- Job: hold up the back edge of a removable floor inside a wooden game box.
- Back wall: pine, vertical, 317 mm long inside. The cleat stays on it for good.
- Floor: 3 mm plywood, about 2 N, falling 2° from the back wall to the front and 1.2° from left to right, seen from the front. It stops 3.5 mm short of the wall, so that it can slide back out of a front groove.
- Floor screws: three 2 × 12 mm wood screws from below, 11 mm from the wall, at the middle and 100 mm to each side.
- A drive shaft's bush leaves about 19 mm of height above the floor near the middle.
- A loose 12 mm steel ball may bounce onto the cleat and must not stay there.
- Dry rooms; 20 a year.

A glued batten gives the floor's screws something to bite in, which the edge of a 7 mm wall cannot do from below. It is sawn from pine, 240 mm long, 18 mm wide and 10 mm high.

The wall is upright and the floor leans 2°, so the glued edge is bevelled by 2°. The cleat then lies flat on the floor and flat on the wall. It is glued on at the floor's sideways slope, its right end 5 mm lower than its left. Its top is parallel to the floor, so a ball that lands on it rolls off to the front.

The screws pass 3 mm of plywood and enter the cleat by 9 mm, so 10 mm of height holds the whole thread. Three 1.3 mm pilot holes keep the pine from splitting. They lie 7 mm from the front edge. They are blind, 8 mm deep from the floor's side, because a ball that comes to rest on a hole open at the top stays there: it needs a slope of about 6° to leave a 1.3 mm hole, and has 2.3°. The screw's point makes its own way for the last millimetre and ends 1 mm under the top. The bevel is planed on a long batten first; each cleat is then only cut off and drilled in a jig, to a depth stop.

The model, in build123d:

```python
"""Floor cleat. z = 0 lies on the floor; the bevelled edge is glued to the back wall."""

import math
from build123d import *

FLOOR_FALL_Y = 2
CLEAT_L, CLEAT_W, CLEAT_H = 240, 18, 10     # the floor is screwed up to it, and can be taken out again
FLOOR_SCREW_X, FLOOR_SCREW_IN = (-100, 0, 100), 11
PILOT_D, PILOT_DEEP = 1.3, 8                 # blind, so that no ball comes to rest on a hole in the top
CLEAT_LEAN = math.tan(math.radians(FLOOR_FALL_Y))
CLEAT_SECTION = [(-CLEAT_W, 0), (0, 0), (CLEAT_H * CLEAT_LEAN, CLEAT_H), (-CLEAT_W, CLEAT_H)]

with BuildPart() as cleat:
    with BuildSketch(Plane.YZ):
        Polygon(*CLEAT_SECTION, align=None)
    extrude(amount=CLEAT_L / 2, both=True)
    with Locations(*[Location((x, -FLOOR_SCREW_IN, 0), (180, 0, 0)) for x in FLOOR_SCREW_X]):      # from the floor's side
        Hole(PILOT_D / 2, PILOT_DEEP)

result = cleat.part
```
